This piece holds the filter capsule (0.25 kg full) of a wall-hung photoresist pump and draws it off its ports; a gloved hand slides the capsule in toward the wall, without tools, and it must not slip out by itself. From the capsule's axis at its socket face, with x across, y up and z out from the wall, the capsule has a round flange 70 x 3 mm whose upper face is at y = -15 and a shell under 61 mm across, and the cradle sits between steel cheeks at x = -38.5 and 46.5, whose M4 screws enter at y = -24 and -7.5, z = -28 and 25. It swings 7.5° about an axis at y = -4, z = -64.5, over frame walls that reach z = -42, and passes up to 81 N to the flange along y; resist and PGMEA solvent may drip on it, and 1,500 are made a year.

The capsule has to slide in easily, sit in line with its ports and take 81 N when it is drawn off. I mill the cradle from a solid block of UHMW-PE, which slides well against plastic, resists the solvent and needs no mould at 1,500 a year.

A U-shaped opening 61 mm wide takes the shell. The flange runs in a groove 70.4 x 3.5 mm whose floor lies 35 mm from the axis, so the flange's own edge sets the capsule's place in z. The mouth flares by 1.5 mm a side to lead it in. Under the full pull the groove's two sides bear on about 210 mm² of flange: 81/210 = 0.4 MPa.

An M4 hole through the thicker wall takes a ball plunger. It lies 5 mm outward of the axis, so the ball springs out behind the flange's widest point and holds the capsule in.

The face nearest the wall, at z = -36.5, still clears the frame walls by 1.9 mm at full swing.

The model, in CadQuery:

```python
"""Cradle. Its origin lies on the capsule's axis, 20 mm above its socket face: y here is the brief's y less 20.

The constants' z counts from the wall, with the axis at PORT_Z.
"""

import cadquery as cq

PITCH = {2: 0.4, 2.5: 0.45, 3: 0.5, 4: 0.7, 5: 0.8, 6: 1, 8: 1, 10: 1, 11.11: 1.27, 12: 1.5, 16: 1.5, 30: 1, 32: 1}  # fine from M8 on; 11.11 is 7/16-20 UNF
DEPTH = {2: 4, 2.5: 7.5, 3: 6, 4: 7.5, 5: 5.5}  # of blind threads
DOCK_X = -4
PORT_Z = 88
CRADLE_HALF, CRADLE_Y0, CRADLE_Y1, CRADLE_Z0, CROWN = 42.5, -50, -20, 51.5, 6
U_R, U_FLOOR, GROOVE_W, GROOVE_Y0, GROOVE_Y1 = 30.5, 55, 70.4, -38.5, -35
FLANGE_D, GROOVE_FLARE, FLARE_ANGLE = 70, 1.5, 30  # the filter's flange rests on the groove's floor, in line with the ports
DETENT_Z = PORT_Z + 5
DETENT_THREAD = 12.5
GROOVE_Y = (GROOVE_Y0 + GROOVE_Y1) / 2
GROOVE_R, ROOM_R, CROWN_ROUNDS = 10, 6, (1.5, 3)
CHEEK_Z1 = 121.5
CRADLE_SCREWS = [(y, z) for y in (-44, -27.5) for z in (60, 113)]


def across(y):
    """A sketch plane in x and z at y; it extrudes toward -y, downward."""
    return cq.Workplane("XZ", origin=(0, y, 0))


def tap(mouth, way, d, depth=None):
    """A blind tapped hole along x (way is 1 or -1), as a rule drilled three pitches deeper."""
    depth = depth or DEPTH[d]
    core = d - PITCH[d]
    drilled = depth + 3 * PITCH[d]
    return (
        cq.Workplane("XY", origin=mouth)
        .polyline([
            (0, 0),
            (0, d / 2),
            (way * depth, d / 2),
            (way * depth, core / 2),
            (way * drilled, core / 2),
            (way * (drilled + 0.3 * core), 0),
        ])
        .close()
        .revolve(360, (0, 0), (1, 0))
    )


left, right, low, high, floor = -CRADLE_HALF - DOCK_X, CRADLE_HALF - DOCK_X, CRADLE_Z0 - PORT_Z, CHEEK_Z1 - PORT_Z, U_FLOOR - PORT_Z

cradle = (
    cq.Workplane("YZ", origin=(left, 0, 0))
    .moveTo(CRADLE_Y0, high)
    .lineTo(CRADLE_Y0, low)
    .lineTo(CRADLE_Y1, low)
    .lineTo(CRADLE_Y1, high)
    .threePointArc(((CRADLE_Y0 + CRADLE_Y1) / 2, high + CROWN), (CRADLE_Y0, high))
    .close()
    .extrude(2 * CRADLE_HALF)
)
for end, r in zip(("<X", ">X"), CROWN_ROUNDS):
    cradle = cradle.faces(end).edges("%CIRCLE").fillet(r)

# round seat for the filter's shell
seat = (
    across(GROOVE_Y0)
    .moveTo(-U_R, 2 * high)
    .lineTo(-U_R, 0)
    .threePointArc((0, -U_R), (U_R, 0))
    .lineTo(U_R, 2 * high)
    .close()
    .extrude(GROOVE_Y0 - CRADLE_Y0)
)

# groove for the filter's flange, 70 x 3
groove = (
    across(GROOVE_Y1)
    .center(0, (2 * high - FLANGE_D / 2) / 2)
    .rect(GROOVE_W, 2 * high + FLANGE_D / 2)
    .extrude(GROOVE_Y1 - GROOVE_Y0)
    .edges("|Y")
    .fillet(GROOVE_R)
)

# its flared mouth
mouth = (
    cq.Workplane("XY", origin=(0, GROOVE_Y, high + CROWN))
    .slot2D(GROOVE_W + 2 * GROOVE_FLARE, GROOVE_Y1 - GROOVE_Y0 + 2 * GROOVE_FLARE)
    .extrude(-2 * GROOVE_FLARE, taper=FLARE_ANGLE)
)

# room for the filter's head
room = (
    across(CRADLE_Y1)
    .center(0, (2 * high + floor) / 2)
    .rect(2 * U_R, 2 * high - floor)
    .extrude(CRADLE_Y1 - GROOVE_Y1)
    .edges("|Y")
    .fillet(ROOM_R)
)

cradle = cradle.cut(seat).cut(groove).cut(mouth).cut(room)

cradle = cradle.cut(tap((right, GROOVE_Y, DETENT_Z - PORT_Z), -1, 4, DETENT_THREAD))
for y, z in CRADLE_SCREWS:
    cradle = cradle.cut(tap((right, y, z - PORT_Z), -1, 4))
    if z < PORT_Z and y < GROOVE_Y0:
        cradle = cradle.cut(tap((left, y, z - PORT_Z), 1, 4))
    else:
        # tapped through the thin wall
        cradle = cradle.cut(
            cq.Workplane("YZ", origin=(left, y, z - PORT_Z)).circle(4 / 2).extrude(ROOM_R - U_R - left)
        )

result = cradle
```
